The flooded nose of an underwater vehicle is too heavy, and the ring-shaped space round a cylinder inside it is free. Fill one 20 mm length of that space with something that lifts at least 2 N in sea water, at 100 m as at the surface.

The cylinder is 100 mm in diameter. Round it lies the nose's moulded inside, with a radius of 86 mm at the forward end of this length, widening aft. The nose is drawn off forward for service and its moulded wall varies, so leave it 3 mm all round. Similar fillings touch both flat faces. The piece goes on over the cylinder's front end. A 4 mm cable runs along the cylinder, 62° from the top toward port, its centre 54 mm from the axis. One of this size per vehicle, 30 vehicles a year.

Lift that does not fade with depth needs closed cells that resist 1.01 MPa. Rigid foam of 110 kg/m³ that bears 3 MPa does so. It comes in sheets, so a flat 20 mm slice, cut by laser, needs no mould and no shaping in depth.

The outer radius is 82.5 mm, set by the narrow forward end, and leaves just over 3 mm to the nose. The inner radius of 50.2 mm slides over the cylinder and leaves a thin gap for glue. A round notch of 6 mm radius, centred 53 mm from the axis, lets the cable past. The ring is open over 20° at the bottom.

The slice has about 253 cm³. It lifts 253 × (1.025 − 0.11) = 231 g, or 2.3 N.

The part in CadQuery (millimetres):

```python
"""Float."""

from math import cos, radians, sin
import cadquery as cq

HULL_R = 100
PRINT_GAP = 0.2  # gap all round the cylinder, for the glue
FRONT_PORTS = {"mast": -32, "transducer": 62, "magnet": 98, "depth": -62, "hydrophone": -98, "socket": 32}
CYLINDER_R = 50
FLOAT = 20
ARCHES = {  # slices round the cylinder from aft to fore, each 3 clear of the nose's moulded inside: radius, half angle
    "Rear float": (89, 119), "Second float": (87.5, 145), "Third float": (85.5, 170), "Float": (82.5, 170),
    "Fifth float": (79, 170), "Sixth float": (74.5, 170), "Nose float": (69, 170),
}


def around(x, angle, r=HULL_R):
    """A point at station x, so many degrees from the top toward port."""
    return (x, -r * sin(radians(angle)), r * cos(radians(angle)))


def float_outline(name):
    r, half_angle = ARCHES[name]
    inner_r = CYLINDER_R + PRINT_GAP
    return (
        cq.Workplane("YZ")
        .moveTo(*around(0, half_angle, r)[1:])
        .threePointArc((0, r), around(0, -half_angle, r)[1:])
        .lineTo(*around(0, -half_angle, inner_r)[1:])
        .threePointArc((0, inner_r), around(0, half_angle, inner_r)[1:])
        .close()
    )


outline = float_outline("Float")
thickness = FLOAT

cable_way = (  # way for the transducer's cable
    cq.Workplane("YZ")
    .pushPoints([around(0, FRONT_PORTS["transducer"], CYLINDER_R + 3)[1:]])
    .circle(6)
    .extrude(thickness)
)

foam = outline.extrude(thickness).cut(cable_way)

result = foam
```
